The coil of a breaker's short-circuit magnet, in series with the load.

- Current: 125 A continuous; the magnet needs about 2,500 ampere-turns at 1,250 A.
- Datum: the coil's axis, upright; heights from the inner face of the lower yoke leg; y across, with the connections on the +x side.
- Upper yoke leg: inner face at 19.4 mm.
- Bobbin through the middle: 7.8 mm diameter.
- Load plate: a flat face at x 7, from y 0 to 10, reaching up to height 5.65.
- Fixed contact: a flat face at x 7, from y −5.5 to 2.5, starting at height 12.5.
- Both joints carry the full current and must survive a short circuit.
- Yearly need: 400,000.

2,500 ampere-turns at 1,250 A means two turns. Bare copper bar of 3 x 4.5 mm gives 13.5 mm², or 9.3 A/mm² at 125 A, which a short coil can shed into its connections.

Wound on a mean radius of 5.5, the bar has a bore of 8 mm over the 7.8 bobbin. Its outside is then at 7 mm, exactly where both copper faces lie, so the straight ends meet them flat with no further bend.

The pitch is 6 mm, which leaves 1.5 mm between turns without insulation. The coil stands from height 1.15 to 17.65, clear of both yoke legs.

The ends need that much. They run level while the turns slope, so each end closes in on the turn beside it, and 0.58 mm is left. A 3 x 5 mm bar at a pitch of 5.5 mm has only 0.5 mm between turns, and its ends cut up to 0.3 mm into them; that shorts out most of both turns and leaves the magnet far short of its 2,500 ampere-turns. The middle of the lower end lies at height 3.4, which keeps the second turn 0.64 mm clear of the fixed contact's lower edge.

The lower end runs 10 mm along the load plate and the upper end 5.5 mm the other way along the contact. That makes the coil left-handed. Both brazed joints overlap by the bar's full 4.5 mm in height.

The part in build123d (millimetres):

```python
"""Coil. Z = 0 is the middle of the lower end, 3.4 above the inner face of the lower yoke leg."""

from build123d import *

SEAM = 18
PLATE_W = 10
ARM_Z = 10
ARM_T = 3
CONTACT_Z = ARM_Z + ARM_T / 2
CONTACT_W = 8
COIL_Z = 13
COIL_R = 5.5
COIL_T = 3
COIL_W = 4.5
COIL_PITCH = 6  # keeps the level ends clear of the sloping turns
COIL_TURNS = 2


def turned(point, angle):
    return Vector(point).rotate(Axis.Z, angle)


COIL_LEGS = (SEAM + PLATE_W / 2 - COIL_Z, COIL_Z - CONTACT_Z + CONTACT_W / 2)
section = Rectangle(COIL_T, COIL_W)
radius = COIL_R
pitch = COIL_PITCH
angle = 360 * COIL_TURNS
legs = COIL_LEGS
hand = -1

rise = pitch * angle / 360
coil = Edge.make_helix(pitch, rise, radius, lefthand=hand < 0)
start = Plane.XZ * Pos(radius, 0) * section
with BuildPart() as piece:
    sweep(start, coil, is_frenet=True)
    extrude(start, legs[0], dir=(0, -hand, 0))
    extrude(Pos(Z=rise) * Rot(Z=hand * angle) * start, legs[1], dir=turned((0, hand), hand * angle))

result = piece.part
```
